A pool robot senses its own motion with a hollow vane that floats upright and leans back in the flow. It is made as two shells meeting on its middle plane. You draw the right one; the left follows your outline and brings two pegs, 2 mm thick and 2.5 mm long.

Datum is the pivot, a fixed 3 mm stainless pin. The pegs are 57 mm back and 12.1 mm down, and 128 mm back and 30.8 mm down. At rest the vane lies in a groove 20.4 mm wide, whose floor is 10.8 mm below the pivot, 14.2 mm at 32 mm back and 32.2 mm at 97 mm back. The pivot's ears are 19.4 mm apart. Keep the length under 200 mm.

A magnet, 6 mm across and 4 mm long, must sit dry on a line from the pivot, forward and 13° up, starting 3.5 mm out.

The vane must lift itself with 0.01 N m, 2 m down. 30,000 a year.

Buoyancy decides this part. PP is lighter than water and welds well, so the two shells can be closed for good round the magnet. With 1.5 mm walls the whole vane displaces about 35 cm³ and weighs about 13 g. The net 0.22 N, acting some 67 mm out, gives 0.015 N m.

Once welded, the shell is 9 mm deep at the knuckle, half of an 18 mm width that clears the ears by 0.7 mm a side. The knuckle's 10 mm radius clears the groove's floor. The body runs back 169 mm, following the floor, and tapers to a rounded tip.

A hub with a 3.3 mm bore runs the full depth to the joint, so the pin passes through without opening the float. Two bosses have 2.1 mm holes, 4 mm deep, for the pegs. Thin ribs in the knuckle form half of the magnet's nest.

The mould parts on the weld face and is gated at the knuckle.

Hot-plate welding takes about 0.5 mm off each shell, but the nest leaves the magnet only 0.1 mm a side, so shells moulded at their finished height would stop on it before they seal. The rim and the hub's end therefore stand 0.5 mm above the bosses and the nest, which makes the moulded shell 9.5 mm deep. The left shell's designer is asked for the same 0.5 mm on its rim and hub. Its pegs can stay as they are: they reach 1.5 mm into their holes when the weld faces first touch. After welding, the bead must be reamed out of the bore, where it would grip the pin, and trimmed off outside, where the knuckle has only 0.8 mm to the groove's floor.

CAD program (build123d, mm):

```python
"""Tail right."""

import math
from functools import cache
from build123d import *

DRAFT, RIB_DRAFT = 1, 0.6
RIB = 1.6
PIN_RUN = 3.3
FULLNESS = 2.2  # an oval's, unless another is given; 2 is an ellipse
TAIL_X = -53
TAIL_Z = 163
KNUCKLE_R, TAIL_WIDTH, TAIL_WALL, TAIL_FULLNESS = 10, 18, 1.5, 2.5
TAIL = [(-55, 163, 9.5, 8), (-70, 160.6, 8, 8.2), (-85, 157.4, 7.9, 8.3), (-110, 150.9, 8.4, 8.4), (-133, 144.3, 8.7, 8.4), (-157, 138.5, 7.6, 8.2),
        (-181, 132.2, 6.2, 7.6), (-203, 126, 4.9, 6.4), (-214, 123.4, 3.6, 5)]
TAIL_TIP = [(-219, 122.5, 2.4, 3.6), (-221.5, 122.1, 1.4, 2.2), (-222.3, 122, 0.5, 0.8)]
TAIL_PEGS = [TAIL[3][:2], TAIL[6][:2]]
MAGNET_D = 6
MAGNET_R = 3.5
MAGNET_TURN = 13
MELT = 0.5  # stock on the rim and the hub's end, which hot-plate welding takes off; the finished joint is at y = 0
ALONG_X, ALONG_Y = Plane.YZ, Plane.ZX  # planes whose own z is the product's x or y


def tan(degrees):
    return math.tan(math.radians(degrees))


def polar(r, degrees):
    return r * math.cos(math.radians(degrees)), r * math.sin(math.radians(degrees))


def outline(points, radius=0, grow=0):
    """A polygon with rounded corners, grown or shrunk all round."""
    with BuildSketch() as shape:
        with BuildLine():
            Polyline(*points, close=True)
        make_face()
        if radius:
            fillet(shape.vertices(), radius)
        if grow:
            offset(amount=grow)
    return shape.sketch


def oblong(x0, x1, y0, y1, radius=0):
    return outline([(x0, y0), (x1, y0), (x1, y1), (x0, y1)], radius)


def prism(sketch, z0, z1, plane=Plane.XY):
    return Solid.extrude(sketch.face(), (0, 0, z1 - z0)).moved(plane.location * Pos(0, 0, z0))


def drafted(sketch, z0, z1, draft=DRAFT, plane=Plane.XY):
    """The sketch at z0, narrowing toward z1."""
    solid = Solid.extrude_taper(sketch.face(), (0, 0, abs(z1 - z0)), draft)
    return (solid if z1 > z0 else solid.mirror(Plane.XY)).moved(plane.location * Pos(0, 0, z0))


def post(d, z0, z1, draft=DRAFT, at=(0, 0), plane=Plane.XY):
    """A round boss or hole of diameter d at z0, narrowing toward z1."""
    height, base = abs(z1 - z0), Plane((*at, z0), x_dir=(1, 0, 0), z_dir=(0, 0, z1 - z0))
    solid = Solid.make_cone(d / 2, d / 2 - height * tan(draft), height, base) if draft else Solid.make_cylinder(d / 2, height, base)
    return solid.moved(plane.location)


def rib(a, b, root, tip, thick=RIB):
    """A drafted rib from a to b in plan; thick is measured at its tip."""
    half = thick / 2 + abs(tip - root) * tan(RIB_DRAFT)
    place = Pos(*a) * Rot(0, 0, math.degrees(math.atan2(b[1] - a[1], b[0] - a[0])))
    return drafted(oblong(0, math.dist(a, b), -half, half), root, tip, RIB_DRAFT).moved(place)


def oval(a, b, plane, n=FULLNESS):
    """A full oval with half axes a and b, as two arcs."""
    arcs = []
    for side in (1, -1):
        ways = [polar(side, k * 180 / 16) for k in range(17)]
        points = [Vector(a * c, b * s) / (abs(c) ** n + abs(s) ** n) ** (1 / n) for c, s in ways]
        step = side * b * math.pi / 16
        arcs.append(Edge.make_spline(points, [(0, step), (0, -step)], parameters=list(range(17)), scale=False))
    return Wire(arcs).moved(plane.location)


def skin(*bands):
    """A solid from bands of ovals: smooth within a band, creased between two."""
    sides = [face for band in bands for face in Shell.make_loft(band).faces()]
    return Solid(Shell([Face(bands[0][0]), *sides, Face(bands[-1][-1])])).fix()


def clipped(solids, limit):
    """What lies of the solids within limit."""
    first, *others = solids
    return list(((Compound(first.fuse(*others).solids()) if others else first) & limit).solids())


@cache
def tail_body(wall):
    """The tail as a solid, wall under its surface; the origin is on its pivot."""
    rows = TAIL if wall else TAIL + TAIL_TIP
    rings = [oval(half_width - wall, half_depth - wall, ALONG_X.offset(x - TAIL_X).shift_origin((x - TAIL_X, 0, z - TAIL_Z)), TAIL_FULLNESS)
             for x, z, half_depth, half_width in rows]
    r, half = KNUCKLE_R - wall, TAIL_WIDTH / 2 - wall
    with BuildPart() as body:
        add([post(2 * r, 0, side * half, plane=ALONG_Y) for side in (1, -1)])
        fillet([edge for edge in body.edges().filter_by(GeomType.CIRCLE) if abs(edge.center().Y) > 1], 2 - wall)
        add(skin(rings))
    return body.part


side = -1

half, far = TAIL_WIDTH / 2, 2 * (TAIL_X - TAIL_TIP[-1][0])
pegs = [(z - TAIL_Z, x - TAIL_X) for x, z in TAIL_PEGS]
turn = Rot(0, -MAGNET_TURN, 0)
with BuildPart() as shell:
    add(tail_body(0))
    add(tail_body(TAIL_WALL), mode=Mode.SUBTRACT)
    add(prism(oblong(-far, far, -far, far), -side * MELT, -side * TAIL_WIDTH, ALONG_Y), mode=Mode.SUBTRACT)
    # Hub, peg bosses and the magnet's nest
    inside = [post(PIN_RUN + 3.2, side * half, -side * MELT, plane=ALONG_Y), *(post(3.2 if side > 0 else 4.6, side * half, 0, at=at, plane=ALONG_Y) for at in pegs)]
    nest = [rib((z, MAGNET_R + 1), (z, KNUCKLE_R), side * half, 0, 1) for z in (-MAGNET_D / 2 - 0.7, MAGNET_D / 2 + 0.7)]
    nest.append(rib((0, 1), (0, KNUCKLE_R), side * half, side * (MAGNET_D / 2 + 0.1), 1))
    add(clipped(inside + [wall.moved(turn * ALONG_Y.location) for wall in nest], tail_body(TAIL_WALL / 2)))
    add(post(PIN_RUN, side * half, -side * MELT, -RIB_DRAFT, plane=ALONG_Y), mode=Mode.SUBTRACT)
    if side > 0:
        add([post(2, 0, -2.5, at=at, plane=ALONG_Y) for at in pegs])
    add([post(2.1, 0, -4, at=at, plane=ALONG_Y) for at in pegs], mode=Mode.SUBTRACT if side < 0 else Mode.PRIVATE)

result = shell.part
```
